The owner of a scooter shock absorber gets one hand tool in the box, and this is it. It turns the rings that set and lock the spring.

Each ring is 55 mm across, with eight notches in its rim, 7 mm wide and 3.5 mm deep. Rings sit face to face in pairs and must be turned one at a time; the narrowest rim is 3.5 mm high. Turning a ring takes about 6 Nm, which should need well under 100 N of hand force. People will also lean on it with 150 N to jam a ring.

It should hang on a workshop peg up to 9 mm thick and survive a damp toolbox. The whole boxed set is short of weight allowance, so keep it light. 20,000 a year, as cheaply as possible.

One flat stamping does the whole job. Strip 3.04 mm thick turns a 3.5 mm rim without catching the next ring.

The tool is about 160 mm long. From the hanging hole to the ring's centre is 130 mm along the handle, so a hand near the end has some 120 mm of lever, and 6 Nm takes 50 N.

The hook's inner curve has the ring's 27.5 mm radius. The tooth is about 6.5 mm wide at its root and narrows toward a rounded tip, so it enters the 7 mm notch easily. It is longer than the notch is deep and bottoms before the hook touches the rim.

The handle is 17 mm wide and narrows to 13 mm before the hook. There, 150 N at the hanging hole, 95 mm away, gives 14,250 / (3.04 × 13² / 6) = 166 MPa. C45, hardened, takes that and keeps the tooth from wearing. Tumbling removes burrs, and black paint resists damp. The hole is 10 mm.

The model, in CadQuery:

```python
"""Spanner."""

import cadquery as cq

RING_D = 55
SPANNER_T, SPANNER_HOLE = 3.04, 10
SPANNER = [(11, -8.5, 8.4), (11, 8.5, 8.4), (-102, 8.5, 13), (-122.5, -21, RING_D / 2), (-146.5, -5.5, 1.5),
           (-144.5, -1.5, 1.5), (-147.5, 2, 1.5), (-152, -2, 1.5), (-143.5, -21.5, 27), (-108, -21.5, 30),
           (-95, -4.5, 8), (-86, -4.5, 8), (-81, -8.5, 3)]


def profile(corners):
    points = [c[:2] for c in corners]
    sketch = cq.Sketch().polygon(points + points[:1])
    for x, y, rounding in corners:
        sketch = sketch.reset().vertices(cq.selectors.NearestToPointSelector((x, y, 0))).fillet(rounding)
    return sketch.reset()


result = (
    cq.Workplane("XY")
    .placeSketch(profile(SPANNER))
    .extrude(SPANNER_T)
    .faces(">Z")
    .workplane(origin=(0, 0, 0))
    .hole(SPANNER_HOLE)
)
```
